- Job: top plate of an underwater ROV. It ties four uprights together and carries two buoyancy tubes, the tether socket and a cable cleat.
- Datum: centre of the opening over the slurry bag, x to the bow, y to port.
- Aft uprights: M5 screws at x = -157 and -139, y = ±167. Bow uprights: M4 rods at x = 132.5 and 163.5, y = ±167. A lifting bar on the deck joins these rods; its eye's nut hangs below it at (148, 0).
- Tube saddles: M5-size screws at x = -207 and 189, y = ±143 and ±165.
- Tether socket bracket: screws at (188, -50) and (212, -50). Cleat: (188, 60) and (212, 60).
- Two cable ties at the stern edge, near y = 26 and 60.
- A bag of 310 x 260 mm lies below. It is filled from above at (-100, 30), and cords laced across the opening hold it down.
- Loads: each upright carries a thruster of 36 N, 95 mm outboard. Each tube lifts with about 13 N.
- Sea water to 30 m; carried by hand.
- 20 a year.

The deck should add no weight under water and must not corrode, so it is polyethylene, slightly lighter than the sea. At 20 a year it is routed from 15 mm sheet, with outline, window and holes cut from one side and no tooling.

It measures 494 x 350 mm with 20 mm corners. A 360 x 180 mm window opens over the bag and leaves 85 mm of deck along each side, where the uprights and saddles stand. Its 30 mm corner radii keep notches out of the plate.

Seven holes on each side, 35 mm apart and 14 mm outside the window's edge, take the cord. They start at x = -90, so the lacing leaves the filler free.

All screw holes are 5.5 mm, so one cutter makes them; only the four rod holes are 4.5 mm. The upright holes keep about 5 mm to the edge. Polyethylene creeps under screw heads, so wide washers belong under the M5 heads. The top edge has a 1 mm chamfer for the hands that carry it.

The model, in CadQuery:

```python
"""Top deck."""

import cadquery as cq

CLEAR = {2.5: 2.9, 3: 3.4, 4: 4.5, 5: 5.5, 8: 8.5}
DECK_W = 350
DECK_T = 15
DECK_R = 20
DECK_EDGE = 1
TOP_DECK_L, TOP_DECK_X = 494, -7
TOP_Z = 453  # underside
TOP_TOP = TOP_Z + DECK_T
FLOAT_X = -9
FLOAT_Y = 154
FLOAT_BAND_SPAN = 448
SADDLE_SCREWS = [(-26, -11), (-26, 11)]
PAD_PCD = 19
LIFT_X = 148
UPRIGHT_T = 16
UPRIGHT_SCREWS = (-9, 9)
UPRIGHT_Y = DECK_W / 2 - UPRIGHT_T / 2
TUNNEL_D = 6
TIE_ROD_D = 4
TIE_ROD_GAP = 1
TIE_ROD_XS = [side * ((PAD_PCD + TUNNEL_D + TIE_ROD_D) / 2 + TIE_ROD_GAP) for side in (-1, 1)]  # outside the tunnels that lead through each upright to its thruster's screws, so that a thruster comes off with the rods in place
TIE_RODS = [(LIFT_X + dx, sy * UPRIGHT_Y) for sy in (-1, 1) for dx in TIE_ROD_XS]
BRACKET_SCREWS = [(0, -12), (0, 12)]
TETHER_X, TETHER_SOCKET_Y, CLEAT_Y = 200, -50, 60
CLEAT_SCREWS = [(-12, 0), (12, 0)]
TIE_INSET = 10
NET_XS, NET_Y = range(-90, 121, 35), 104
CORNERS = [(-1, -1), (1, -1), (1, 1), (-1, 1)]
SADDLES = [
    cq.Location((FLOAT_X + sx * FLOAT_BAND_SPAN / 2, sy * FLOAT_Y, TOP_TOP), (0, 0, 1), 90 - 90 * sx)
    for sx, sy in CORNERS
]
TETHER_BRACKET = cq.Location((TETHER_X, TETHER_SOCKET_Y, TOP_TOP), (0, 0, 1), 90)
CLEAT = cq.Location((TETHER_X, CLEAT_Y, TOP_TOP))
EDGE_TIES = [cq.Location((TOP_DECK_X - TOP_DECK_L / 2, y, TOP_Z), (0, 0, 1), -90) for y in (26, 60)]


def spots(frames, points):
    """Plan positions of the points of each frame."""
    return [
        tuple(round(v, 3) for v in (frame * cq.Location((*point, 0))).toTuple()[0][:2])
        for frame in frames
        for point in points
    ]


UPRIGHT_HOLES = [(dx - LIFT_X, sy * UPRIGHT_Y) for sy in (-1, 1) for dx in UPRIGHT_SCREWS]
TOP_HOLES = UPRIGHT_HOLES + spots(SADDLES, SADDLE_SCREWS) + spots([TETHER_BRACKET], BRACKET_SCREWS) + [(x, y) for y in (-NET_Y, NET_Y) for x in NET_XS]
TOP_HOLES += spots(EDGE_TIES, [(0, TIE_INSET)]) + spots([CLEAT], CLEAT_SCREWS)
TOP_WINDOWS = [(0, 0, 360, 180, 30)]  # laced with cord over the bag


def window(x, y, length, width, radius):
    return (
        cq.Workplane("XY", origin=(x, y, 0))
        .box(length, width, DECK_T, centered=(True, True, False))
        .edges("|Z")
        .fillet(radius)
    )


part = (
    cq.Workplane("XY", origin=(TOP_DECK_X, 0, 0))
    .box(TOP_DECK_L, DECK_W, DECK_T, centered=(True, True, False))
    .edges("|Z")
    .fillet(DECK_R)
    .faces(">Z")
    .edges()
    .chamfer(DECK_EDGE)
)
for opening in TOP_WINDOWS:
    part = part.cut(window(*opening))

result = (
    part.faces(">Z")
    .workplane(origin=(0, 0, DECK_T))
    .pushPoints(TOP_HOLES)
    .hole(CLEAR[5])
    .pushPoints(TIE_RODS)
    .hole(CLEAR[TIE_ROD_D])
)
```
